- Houses one crank drive of a needle-aiming robot and carries the crank's bearings. 150 a year.
- Datum: the front face on the axis; distances run back, angles from the horizontal.
- Two bearings, 6 × 10 × 3, at 0.8 to 3.8 and 8 to 11, up to 170 N each; inner rings 7.4 outside. A loose spacer, 9.9 across, fills the 4.2 between the outer rings.
- Motor plate, 20.96 across, at 11 to 15: M2 threads at radius 8.2, at 45° and 225°, and one in its underside at 13. Gearhead behind it, 20 across.
- Rear block at 51.5: M2 threads 10.1 either side and 10.1 below the axis; a 20.96 centring sleeve reaches 4 forward.
- Support pad 12.2 below the axis, at 13.
- The crank turns 0.3 ahead of the face. Its recess, radius 5.7 to 9.9, floor 2.3 ahead, spans −173° to −47° with the crank level. The tube must stop it at −18° and 58° against 0.75 N m.
- X-rays should pass; warm motor, disinfectant.

Bearings, plate and sleeve share one axis, so this is a turned part, bored in line and then milled for flange, notches and stop. PPSU lets X-rays pass and bears wiping.

The bearing seat is 9.95 for a 10 mm ring. The plastic grows more than steel, by about 10 × 46·10⁻⁶ × 40 = 0.02 mm over 40 K, so the fit stays tight. A 0.8 lip, open to 8.8, holds the front outer ring and clears the inner one.

Behind the 11 mm nose a 21 mm bore takes plate, gearhead and sleeve, with a 1.7 wall. The front screws' heads lie in notches 2.5 deep. A flange 4.5 thick, squared below, gives the rear screws their corners.

The stop is a lug under the nose, 2 high, radius 6 to 8.5. The recess spans 126° and the crank needs 76° of travel, so the lug is 50° wide. At 0.75 N m it sees about 103 N over 15.8 mm², 6.5 MPa.

CAD program (FreeCAD, mm):

```python
"""Motor tube."""

import math
import FreeCAD as App
import Part
from FreeCAD import Vector

HOUSING_D, BLOCK_Y = 24.4, 51.5         # the tube's outside, and its rear end on the block
M2_FREE = 2.2
M2_HEAD = 4.2
NOSE_D, CONE_L, FLANGE_T = 17, 5.5, 4.5
FLANGE_SCREWS = [(side * 10.1, -10.1) for side in (-1, 1)]
TUBE_BORE = 21
NOSE_L = 11
PLATE_T = 4
BEARING_D = 10
BEARING_RINGS = (7.4, 8.8)
SEAT_PRESS = 0.05
NOSE_LIP = 0.8
NOSE_SCREW_R, NOSE_SCREW_TURN, NOSE_SCREW_Z = 8.2, 45, 2.5
STOP_R, STOP_H, STOP_TURN = 6, 2, 50                            # the stop lug under the nose
SADDLE_Y = NOSE_L + PLATE_T / 2
AXIS = Vector(0, 0, 1)


def polar(r, turn):
    return Vector(r * math.cos(math.radians(turn)), r * math.sin(math.radians(turn)), 0)


def section_of(points):
    """The half section of a round piece, from (radius, z) corners."""
    corners = [Vector(x, 0, z) for x, z in points]
    return Part.Face(Part.makePolygon(corners + corners[:1]))


def sector_outline(inner, outer, start, end):
    middle = (start + end) / 2
    return Part.Face(Part.Wire([
        Part.Arc(polar(inner, start), polar(inner, middle), polar(inner, end)).toShape(),
        Part.makeLine(polar(inner, end), polar(outer, end)),
        Part.Arc(polar(outer, end), polar(outer, middle), polar(outer, start)).toShape(),
        Part.makeLine(polar(outer, start), polar(inner, start)),
    ]))


def housing_outline(below):
    """The round-topped section of a motor block and of the tube's flange."""
    r = HOUSING_D / 2
    top = Part.Arc(Vector(r, 0, 0), Vector(0, r, 0), Vector(-r, 0, 0)).toShape()
    sides = Part.makePolygon([Vector(-r, 0, 0), Vector(-r, -below, 0), Vector(r, -below, 0), Vector(r, 0, 0)])
    return Part.Face(Part.Wire([top] + sides.Edges))


def notch_outline():
    """A screw head's notch on the x axis, round inside and open outwards."""
    h, end = M2_HEAD / 2, NOSE_SCREW_R + M2_HEAD
    inside = Part.Arc(Vector(NOSE_SCREW_R, h, 0), Vector(NOSE_SCREW_R - h, 0, 0), Vector(NOSE_SCREW_R, -h, 0)).toShape()
    sides = Part.makePolygon([Vector(NOSE_SCREW_R, -h, 0), Vector(end, -h, 0), Vector(end, h, 0), Vector(NOSE_SCREW_R, h, 0)])
    return Part.Face(Part.Wire([inside] + sides.Edges))


NOSE_SCREWS = [polar(NOSE_SCREW_R, NOSE_SCREW_TURN + half) for half in (0, 180)]
EDGE = 0.3                              # lead-in of the bores

r, lip, seat = HOUSING_D / 2, BEARING_RINGS[1] / 2, (BEARING_D - SEAT_PRESS) / 2

tube = section_of([(0, 0), (NOSE_D / 2, 0), (r, CONE_L), (r, BLOCK_Y), (0, BLOCK_Y)]).revolve(Vector(0, 0, 0), AXIS, 360)
flange = housing_outline(r).extrude(Vector(0, 0, FLANGE_T))
flange.translate(Vector(0, 0, BLOCK_Y - FLANGE_T))
tube = tube.fuse(flange).removeSplitter()

bore = section_of([(0, 0), (lip, 0), (lip, NOSE_LIP), (seat, NOSE_LIP), (seat, NOSE_L - EDGE), (seat + EDGE, NOSE_L), (TUBE_BORE / 2, NOSE_L),
                   (TUBE_BORE / 2, BLOCK_Y - EDGE), (TUBE_BORE / 2 + EDGE, BLOCK_Y), (0, BLOCK_Y)]).revolve(Vector(0, 0, 0), AXIS, 360)
tube = tube.cut(bore)

for p in NOSE_SCREWS:
    tube = tube.cut(Part.makeCylinder(M2_FREE / 2, NOSE_L, p))
for half in (0, 180):                   # the screws' heads lie in open notches
    notch = notch_outline().extrude(Vector(0, 0, NOSE_SCREW_Z))
    notch.rotate(Vector(0, 0, 0), AXIS, NOSE_SCREW_TURN + half)
    tube = tube.cut(notch)
for x, y in FLANGE_SCREWS:
    tube = tube.cut(Part.makeCylinder(M2_FREE / 2, FLANGE_T, Vector(x, y, BLOCK_Y - FLANGE_T)))
tube = tube.cut(Part.makeCylinder(M2_FREE / 2, HOUSING_D, Vector(0, 0, SADDLE_Y), Vector(0, -1, 0)))

stop = sector_outline(STOP_R, NOSE_D / 2, -90 - STOP_TURN / 2, -90 + STOP_TURN / 2).extrude(Vector(0, 0, -STOP_H))
tube = tube.fuse(stop).removeSplitter()

result = tube
Part.show(result)
```
